A fixed tube serves as yoke of a truck motor and axle of the wheel around it; stations run from the tread's middle toward the motor's end, 270° points to the mounting plate. End shields seat at -7 (120 mm H7 lip outside to -3, eight M5 screws from 22.5°, 4 mm dowel at 0°) and at 124 (103.96 mm spigot, dowel at 29°), screws and dowels on a 112 mm circle; a 120 mm bearing and a spacer slide on from the first end, the bearing filling 22 to 38 with 0.2 mm play to a stop, inside a turning 143 mm lip. Four poles, 24 × 70 mm with 52 mm back radius, stand every 90° from 74° on countersunk M8 screws at 15 and 64; 11.9 mm terminal sleeves pass at 107, at ±14°, 195° and 223°. The bearing brings 11 kN and 2,940 N thrust; indoors, 1,000 yearly.

Magnetism sets the wall here more than strength does. S235 tube carries flux well and is turned, drilled in a jig and zinc plated.

- The bore is 104 mm, to fit the poles. The wall is 8 mm under the bearing and 9 mm beyond. Its section, 8 × 131 = 1,048 mm², exceeds the half pole's 12 × 70 = 840 mm² that it must return.
- As an axle it is lightly stressed: 11 kN × 37 mm on a 73,900 mm³ section modulus is 5.5 MPa in the plain tube.
- The bearing seat is 119.98 mm, so the bearing slides on. A 126 mm collar from 38.2 to 44 stops it and passes inside the turning lip.
- The countersinks sink the pole screws below the surface, so the spacer slides over the first row.
- The M5 threads leave only 1.3 mm of wall toward the bore, the thinnest place in the tube.

CAD program (build123d, mm):

```python
"""Motor barrel."""

from math import cos, radians, sin, tan
from build123d import *

CLEAR = {4: 4.5, 5: 5.5, 6: 6.6, 8: 9}
PITCH = {4: 0.7, 5: 0.8, 6: 1, 8: 1.25, 10: 1.5}
WHEEL_BEARING = (120, 150, 16)
WHEEL_BEARING_Z = 22
END_PLAY = 0.2
HUB_SHOULDER = WHEEL_BEARING_Z + WHEEL_BEARING[2]
DOWEL_PRESS = 0.02
BARREL_D, BARREL_BORE, BARREL_Z = 122, 104, (-7, 124)
BARREL_SEAT_D, BARREL_COLLAR_D, BARREL_COLLAR_Z = WHEEL_BEARING[0] - 0.02, 126, (HUB_SHOULDER + END_PLAY, 44)
BARREL_OUTSIDE = [(BARREL_SEAT_D, BARREL_Z[0], 0.5), (BARREL_SEAT_D, BARREL_COLLAR_Z[0]), (BARREL_COLLAR_D, BARREL_COLLAR_Z[0], 0.3),
                  (BARREL_COLLAR_D, BARREL_COLLAR_Z[1], 0.5), (BARREL_D, BARREL_COLLAR_Z[1]), (BARREL_D, BARREL_Z[1], 0.5)]
BARREL_INSIDE = [(BARREL_BORE + 0.4, BARREL_Z[0], 0.3), (BARREL_BORE + 0.4, BARREL_Z[0] + 7), (BARREL_BORE, BARREL_Z[0] + 8), (BARREL_BORE, BARREL_Z[1], 0.5)]
POLE_ANGLES = (74, 164, 254, 344)
GAP_ANGLES = tuple(a - 45 for a in POLE_ANGLES)
POLE_SCREW_SEATS = ((15, BARREL_SEAT_D / 2, 20.4), (64, BARREL_D / 2, 17.6))
BARREL_SCREW_R, BARREL_SCREW_ANGLES, BARREL_TAP_DEPTH = 56, tuple(45 * (k + 0.5) for k in range(8)), 10
PIN_D = 4
PIN_DEPTH = 6.5
PIN_ANGLES = (0, GAP_ANGLES[0])
STUD_Z = 107
STUD_SPREAD = 14
STUD_HOLE_D = 12
STUD_ANGLES = tuple(pair + side * STUD_SPREAD for pair in (GAP_ANGLES[2], 0) for side in (-1, 1))


def polar(r, angle, about=(0, 0)):
    return about[0] + r * cos(radians(angle)), about[1] + r * sin(radians(angle))


def places(r, angles, about=(0, 0)):
    return [polar(r, a, about) for a in angles]


BARREL_SCREWS = places(BARREL_SCREW_R, BARREL_SCREW_ANGLES)
BARREL_PINS = places(BARREL_SCREW_R, PIN_ANGLES)


def chamfered(outline):
    """The corners (diameter, z) of a closed turned outline, each chamfer replaced by its two ends."""
    corners = []
    for before, here, after in zip(outline[-1:] + outline, outline, outline[1:] + outline):
        if len(here) == 2:
            corners.append(here)
            continue
        for other in (before, after):
            way = Vector((other[0] - here[0]) / 2, other[1] - here[1]).normalized() * here[2]
            corners.append((here[0] + 2 * way.X, here[1] + way.Y))
    return corners


def half_section(outside, inside=None):
    """The sketch to revolve about z. Both outlines run toward +z; without an inside the piece is solid."""
    inside = inside or [(0, outside[0][1]), (0, outside[-1][1])]
    with BuildSketch(Plane.XZ) as sketch:
        Polygon(*[(d / 2, z) for d, z in chamfered(outside + inside[::-1])], align=None)
    return sketch.sketch


def drilled_depth(thread, depth):
    return depth + 3 * PITCH[thread]


def blind_hole(d, depth, thread=0, thread_depth=0):
    """A hole from z = 0 down, that ends in the drill's point; its thread is drawn at the major diameter."""
    outline = [(0, -depth - d / 2 / tan(radians(59))), (d, -depth)]
    outline += [(d, -thread_depth), (thread, -thread_depth), (thread, 0)] if thread else [(d, 0)]
    with BuildPart() as hole:
        revolve(half_section(outline, [(0, 0)]), Axis.Z)
    return hole.part


def tapped_hole(thread, depth):
    return blind_hole(thread - PITCH[thread], drilled_depth(thread, depth), thread, depth)


def facing_back(points, z):
    """Places on a face that looks toward -z."""
    return [Location((*p, z), (180, 0, 0)) for p in points]


def facing_out(angle, r, z):
    """A place on the barrel: z points away from the axis, x along it."""
    return Location(Plane((*polar(r, angle), z), x_dir=(0, 0, 1), z_dir=(*polar(1, angle), 0)))


PIN_SEATS = [*facing_back(BARREL_PINS[:1], BARREL_Z[0]), Pos(*BARREL_PINS[1], BARREL_Z[1])]

with BuildPart() as barrel:
    revolve(half_section(BARREL_OUTSIDE, BARREL_INSIDE), Axis.Z)
    for z, r, countersink in POLE_SCREW_SEATS:
        with Locations(*[facing_out(a, r, z) for a in POLE_ANGLES]):
            CounterSinkHole(CLEAR[8] / 2, countersink / 2, 12, 90)
    with Locations(*[facing_out(a, BARREL_D / 2, STUD_Z) for a in STUD_ANGLES]):
        Hole(STUD_HOLE_D / 2, 12)
    with Locations(*facing_back(BARREL_SCREWS, BARREL_Z[0])):
        add(tapped_hole(5, BARREL_TAP_DEPTH), mode=Mode.SUBTRACT)
    with Locations(*PIN_SEATS):
        add(blind_hole(PIN_D - DOWEL_PRESS, PIN_DEPTH), mode=Mode.SUBTRACT)

result = barrel.part
```
